Liquid ammonia enters our tube cooler through a chamber at its front end. Design the head that closes this chamber.

It sits on the flat face of a tubesheet, a steel disc of 334 mm whose tubes fill a circle of 288 mm. Take the centre of that face as the datum. The liquid pipe, 114.3 mm outside, comes in parallel to the cooler's axis, 66 mm below it. A boss of 32 mm for the relief valve stands upright on the centre line, 70 mm in front of the face. Both are steel.

The chamber must hold 20.7 bar and is never opened. Sixty coolers a year will not pay for metal moulds.

A domed head carries the pressure mostly as tension. In 6 mm plate a 2:1 dome sees about 2.07 × 324 / (2 × 6) = 56 MPa away from its openings. A flat end would have to be some 25 mm thick to stay at 100 MPa (1.24 × 2.07 × 156² / 25²).

The head is spun from a round of P355 plate, which needs no press dies and so suits 60 a year. It is 324 mm outside. Its 312 mm bore clears the tube circle by 12 mm all round, and outside it the tubesheet keeps a 5 mm ledge for the weld. A straight skirt of 30 mm keeps that weld off the curved knuckle.

The two openings are cut after spinning, in a jig, because the metal moves while it is formed. Each is 0.4 mm over its pipe or boss. The liquid opening takes much of the dome, so it needs a code calculation.

The part in OpenSCAD (millimetres):

```openscad
// Cooler front head.

$fn = 256;

DN100_D = 114.3;
DN300_D = 324;
WELD_GAP = 0.4;
HEAD_KNUCKLE = 0.17;
COOLER_Y = [300, 2130];
TUBESHEET_T = 30;
COOLER_SKIRT = 30;
COOLER_HEAD_T = 6;
COOLER_HEAD_L = COOLER_SKIRT + DN300_D / 4;
COOLER_BOSS_D = 32;
LIQUID_Z = -66;
VENT_Y = 200;

ARC_STEPS = 32;
eps = 0.1;

function arc(centre, r, first, last) =
    [for (i = [0 : ARC_STEPS])
        let (a = first + (last - first) * i / ARC_STEPS)
        centre + r * [cos(a), sin(a)]];

// The crown, knuckle and skirt of a 2:1 head to ASME VIII UG-32, so far under its outside.
// The skirt runs on past the open edge by extra.
module head_profile(r, skirt, under = 0, extra = 0) {
    b = r / 2;
    knuckle = HEAD_KNUCKLE * 2 * r;
    crown = (pow(r - knuckle, 2) + b * b - knuckle * knuckle) / (2 * (b - knuckle));
    half = atan2(crown - b, r - knuckle);
    crown_arc = arc([0, skirt + b - crown], crown - under, half, 90);

    polygon(concat(
        [[0, -extra], [r - under, -extra]],
        arc([r - knuckle, skirt], knuckle - under, 0, half),
        [for (i = [1 : ARC_STEPS]) crown_arc[i]]
    ));
}

// Its open edge lies at the origin, and its crown points along -y.
module dished_head(r, wall, skirt) {
    rotate([90, 0, 0])
        difference() {
            rotate_extrude() head_profile(r, skirt);
            rotate_extrude() head_profile(r, skirt, wall, eps);
        }
}

module cooler_front_holes() {
    // liquid pipe
    translate([0, -COOLER_HEAD_L, LIQUID_Z])
        rotate([-90, 0, 0])
            cylinder(d = DN100_D + WELD_GAP, h = 60);

    // vent boss
    translate([0, VENT_Y - COOLER_Y[0] + TUBESHEET_T, DN300_D / 2])
        rotate([180, 0, 0])
            cylinder(d = COOLER_BOSS_D + WELD_GAP, h = 70);
}

difference() {
    dished_head(DN300_D / 2, COOLER_HEAD_T, COOLER_SKIRT);
    cooler_front_holes();
}
```
